This is one of the two side members of a positioner's lifting arm, 160 a year.

Take the lift axis as datum, x along the arm and z square to it. The tilt axis is at x 1,100, z 0. On both axes a bronze bush with a 58 mm body slides in from outside, held by six M6 screws on a 70 mm circle. With a stalled cylinder the bushes bring 46 kN at the lift axis or 64 kN at the tilt axis, in any direction in the plane.

A cross tube 150 long in x and 100 high, centred at x 620, z 85, joins the two members and brings in the cylinder forces. Two 40 mm square bearers end on the inner face at x 35 and 385, tops at z 180. A sheet cover lies above; its underside falls from z 259 at x 5 at 9.25 degrees. The remote's plug and lead must pass through around x 100 to 160, z 105 to 145, with room for a hand. Across the arm there is 23 mm.

Between lift axis and cross tube the cheek is a deep beam, so I use the height under the cover: the top edge follows the sheet 3 mm below it. The ends are rounded at 70 mm on the lift axis and 60 on the tilt axis.

It is laser-cut from 20 mm S355. A window of 250 × 100 passes the remote's lead and a hand. At x 305, where its rounded front corner begins, the band below is 147 mm high. Even alone it takes 46 kN × 305 mm = 14.0 kNm at about 195 MPa. At the tip, 31 mm of steel stands round the bore, or 25 beside a screw hole: 64 kN / (2 × 25 × 20) = 64 MPa.

Both 58 mm bores are finished in line after welding, since the two axes must stay parallel. Four 6.6 mm holes along the upper part clamp the cheek for that, and the cover hides them. Three of them are placed to clear welds: they stand at x 45, z 215, at x 450, z 140 and at x 720, z 105, which leaves over 20 mm to bearers and tube. At x 400, z 140 a hole would run nearly 3 mm under the front bearer's edge, and at x 45, z 185 or x 700, z 105 it would stand only 1.7 mm from the rear bearer or the cross tube.

The model, in build123d:

```python
"""Cheek. X runs along the arm from the lift axis, Y is the brief's z, and Z runs through the plate's thickness."""

from math import asin, cos, degrees, radians, sin, sqrt, tan
from build123d import *

ARM_LENGTH = 1100  # lift axis to tilt axis
FLOAT = 3  # a welded frame holds this much each way; the sheets that are screwed to it have slots and gaps for it
CAP_CIRCLE = 70
CAP_SCREWS = 6
BUSH_D = 58
LEAD_IN = 1
CHEEK_T, CHEEK_REAR_R, CHEEK_TIP_R = 20, 70, 60
CHEEK_BACK, CHEEK_NOSE = 4, 1045  # the part under the cover
CLAMP_HOLES = ((45, 215), (450, 140), (720, 105), (900, 88))  # they hold the cheek while it is bored, clear of the welds of bearers and tube, and the cover hides them
WINDOW_AT, WINDOW, WINDOW_R = (210, 130), (250, 100), 30
COVER_AT = (5, 259)
COVER_SLOPE = 9.25
CLEAR = {4: 4.5, 5: 5.5, 6: 6.6, 8: 9, 10: 11, 12: 13.5}  # ISO 273


def polar(r, angle, centre=(0, 0)):
    return (centre[0] + r * cos(radians(angle)), centre[1] + r * sin(radians(angle)))


def circle_of(count, diameter, start=0):
    return [polar(diameter / 2, start + 360 * i / count) for i in range(count)]


def cover_under(x):
    """Height of the cover's underside above the arm's centre line."""
    return COVER_AT[1] - (x - COVER_AT[0]) * tan(radians(COVER_SLOPE))


CAP_HOLES = circle_of(CAP_SCREWS, CAP_CIRCLE)


def turned_section(points):
    """Half the section of a round piece, as (diameter, z)."""
    with BuildSketch(Plane.XZ) as section:
        with BuildLine():
            Polyline(*[(d / 2, z) for d, z in points], close=True)
        make_face()
    return section.sketch


def seat(d, z0, z1):
    """The room of a bored seat with a lead-in at both ends."""
    with BuildPart() as room:
        revolve(turned_section([(0, z0), (d + 2 * LEAD_IN, z0), (d, z0 + LEAD_IN), (d, z1 - LEAD_IN), (d + 2 * LEAD_IN, z1), (0, z1)]), Axis.Z)
    return room.part


def cheek_outline():
    tip = (ARM_LENGTH, 0)
    taper = degrees(asin((CHEEK_REAR_R - CHEEK_TIP_R) / ARM_LENGTH))
    heel, nape = polar(CHEEK_REAR_R, taper - 90), (CHEEK_BACK, sqrt(CHEEK_REAR_R**2 - CHEEK_BACK**2))
    chin, brow = polar(CHEEK_TIP_R, taper - 90, tip), polar(CHEEK_TIP_R, 90, tip)
    with BuildSketch() as outline:
        with BuildLine():
            Line(heel, chin)
            ThreePointArc(chin, (ARM_LENGTH + CHEEK_TIP_R, 0), brow)
            Polyline(brow, (CHEEK_NOSE + 20, CHEEK_TIP_R), *[(x, cover_under(x) - FLOAT) for x in (CHEEK_NOSE, CHEEK_BACK)], nape)
            ThreePointArc(nape, (-CHEEK_REAR_R, 0), heel)
        make_face()
        with Locations(WINDOW_AT):
            RectangleRounded(*WINDOW, WINDOW_R, mode=Mode.SUBTRACT)
    return outline.sketch


with BuildPart() as cheek:
    extrude(cheek_outline(), CHEEK_T, dir=(0, 0, 1))
    with Locations((0, 0), (ARM_LENGTH, 0)):
        add(seat(BUSH_D, 0, CHEEK_T), mode=Mode.SUBTRACT)
        with Locations(*CAP_HOLES):
            Hole(6 / 2)
    with Locations(*CLAMP_HOLES):
        Hole(CLEAR[6] / 2)

result = cheek.part
```
